Outlet air in a pressure regulator pushes up on a flexible wall against a spring. This part is the wall's airtight layer. Heights are from the housing's flat clamping face.

- A woven polyester ply, 0.3 mm thick, bonded on top, carries the pressure. Its underside is at 0.9 mm; hole 17.5, outside 46.2. A raised fold runs round it at 36 mm diameter, with a 1.9 mm underside radius struck from height 0.
- Rim: clamped on the face outside 43 mm, in a 48.5 mm bore. A ring above, bore 40.4, leaves 1.6 mm outside 45 diameter and 1.05 further in.
- Middle: on a 15.6 mm hub, between an upper plate at 1.2 mm, flat to 27.5 diameter, and a lower one with a recess 0.4 deep, out to 22.
- The middle moves 2.5 mm down and 1.5 mm up.
- 12 bar below, oily air, -10 to 60 °C.
- 60,000 a year.

Oil mist points to nitrile rubber, compression moulded straight on to the cloth, which also keeps it from shrinking out of size.

The rubber follows the ply as a 0.9 mm web with the same fold. The fold adds about 0.7 mm of length to a free span of 6.5 mm, enough for the middle to move 3 mm before the cloth pulls straight. A flat web would have to stretch by 7 % to reach 2.5 mm.

Each edge seals with its own bead. The outer one is 1.3 mm wide and 2 mm high, in a gap of 1.6 mm; the inner one is a half-round 0.8 mm below the web, in the lower plate's recess. Both are squeezed by a fifth. Near the hole the rubber takes the full 1.2 mm and covers the ply's cut edge.

The outside is 48 mm, which drops into the 48.5 mm bore. The mould parts at the underside.

The model, in build123d:

```python
"""Diaphragm. The rubber that is moulded on to the ply. Drawn free: both beads are squeezed by a fifth when fitted."""

from build123d import *

WEB_T = 1.2
PLY_T = 0.3
BEAD_T = 2
BEAD_W = 1.3
INNER_BEAD_R = 9.4
DIAPHRAGM_D, DIAPHRAGM_HOLE, PLY_HOLE, WORKING_D, FOLD_R = 48, 15.6, 17.5, 36, 1


def section(*corners, plane=Plane.XZ):
    """A closed outline from corners (radius, height); a third number rounds that corner."""
    with BuildSketch() as outline:
        with BuildLine():
            Polyline(*[corner[:2] for corner in corners], close=True)
        make_face()
        for x, y, radius in (corner for corner in corners if len(corner) == 3):
            fillet(outline.vertices().sort_by_distance((x, y, 0))[0], radius)
    return plane * outline.sketch


def web_section(low, high, hole, rim):
    """A layer of the diaphragm between two heights and two radii."""
    under = -FOLD_R - 2 * WEB_T
    with BuildSketch() as web:
        for height, mode in ((high, Mode.ADD), (low, Mode.SUBTRACT)):
            add(section((hole, under), (rim, under), (rim, height), (hole, height), plane=Plane.XY), mode=mode)
            with Locations((WORKING_D / 2, 0)):
                Circle(FOLD_R + height, mode=mode)
    return Plane.XZ * web.sketch


def make_diaphragm_ply():
    """Woven polyester on the dry side carries the pressure."""
    with BuildPart() as ply:
        revolve(web_section(WEB_T - PLY_T, WEB_T, PLY_HOLE / 2, DIAPHRAGM_D / 2 - BEAD_W + 0.4))
    return ply.part


def make_ring(outside, bore, height):
    """A flat ring from z = 0 up: the full-thickness rubber between the hole and the ply's cut edge."""
    with BuildPart() as ring:
        with BuildSketch():
            Circle(outside / 2)
            Circle(bore / 2, mode=Mode.SUBTRACT)
        extrude(amount=height)
    return ring.part


rim = DIAPHRAGM_D / 2
with BuildPart() as diaphragm:
    revolve(web_section(0, WEB_T - PLY_T, DIAPHRAGM_HOLE / 2, rim))
    add(make_ring(PLY_HOLE, DIAPHRAGM_HOLE, WEB_T))
    revolve(section((rim, 0), (rim, BEAD_T, 0.6), (rim - BEAD_W, BEAD_T, 0.6), (rim - BEAD_W, 0)))
    Torus(INNER_BEAD_R, BEAD_T - WEB_T)
    add(make_diaphragm_ply(), mode=Mode.SUBTRACT)

result = diaphragm.part
```
